For the counterbalance of a sliding door, a 1.5 mm stainless wire rope must turn through 180° so that its two falls hang 42 mm apart, each loaded with 20 N. The wheel turns on a fixed 5 mm steel pin in a slot 9 mm wide; measured from the pin's centre, a rope keeper's tip stands at 23 mm and a cover at 23.5 mm. The door moves 410 mm a few times a day, dry and indoors, and nobody will oil it. At two to a machine, 300 are made a year.

Acetal runs dry on a steel pin, so the wheel needs no separate bearing. The pin carries 2 x 20 = 40 N over 5 x 8 mm, which is 1 MPa. With a friction of 0.2 the drag at the rope is 40 x 0.2 x 2.5 / 21, about 1 N.

The groove's root is 40.5 mm across, which puts the centre of the rope on the 42 mm circle that the falls require. The groove is 2 mm wide for the 1.5 mm rope and 2.25 deep. The 45 mm rim passes the keeper at 0.5 mm, too little for the rope to escape. A width of 8 mm leaves 0.5 at each side of the slot, and the bore is 5.06. The wheel is turned, grooved, reamed and parted off from bar.

The model, in FreeCAD:

```python
"""Pulley."""

import FreeCAD as App
import Part
from FreeCAD import Vector

PULLEY_R = 21

rim, root = 2 * PULLEY_R + 3, 2 * PULLEY_R - 1.5

pulley = Part.makeCylinder(rim / 2, 8, Vector(0, 0, -4))
groove = Part.makeCylinder(rim / 2 + 1, 2, Vector(0, 0, -1)).cut(
    Part.makeCylinder(root / 2, 2, Vector(0, 0, -1))
)
bore = Part.makeCylinder(5.06 / 2, 10, Vector(0, 0, -5))

result = pulley.cut(groove).cut(bore)
Part.show(result)
```
